Seal a flat 66 × 136 mm steel cover with 10 mm corners to the cast arm of a robot, round an opening of 40 × 100 mm with 12 mm corners. Four M5 screws at (±22, ±59) from the opening's centre hold the cover, and each passes through a steel ring, 10 mm outside and 1 mm thick, that sets the gap. The faces are milled iron and painted sheet. The seal, of which 2,000 are needed a year, must keep out a metre of water and survive the cover's removal for service.

With the gap fixed at 1 mm by the rings, the free choice is how much thicker the seal starts. I take 1.5 mm closed-cell EPDM foam, squeezed by a third. Closed cells don't soak up water, and soft foam follows small waves in the painted sheet without bending it.

The frame matches the cover outside and the opening inside, which leaves bands 13 mm wide along the sides and 18 mm at the ends. The screw holes are 10 mm, so the steel rings sit in them and the foam never lies under a ring. At the narrowest place, between a hole and the outer edge, 4 mm of foam remain, with more on the side towards the opening.

A flat frame like this is cut from sheet in one stroke of a steel-rule die.

The part in CadQuery (millimetres):

```python
"""Arm gasket."""

import cadquery as cq

FOAM = 1.5
ARM_HATCH = (40, 100)
ARM_LID = (66, 136)
ARM_LID_SCREWS = (ARM_LID[0] - 22, ARM_LID[1] - 18)
m = 5

rim = cq.Workplane("XY").rect(*ARM_LID).extrude(FOAM).edges("|Z").fillet(10)
window = cq.Workplane("XY").rect(*ARM_HATCH).extrude(FOAM).edges("|Z").fillet(12)
screws = cq.Workplane("XY").rarray(*ARM_LID_SCREWS, 2, 2).circle(m).extrude(FOAM)

frame = rim.cut(window).cut(screws)

result = frame
```
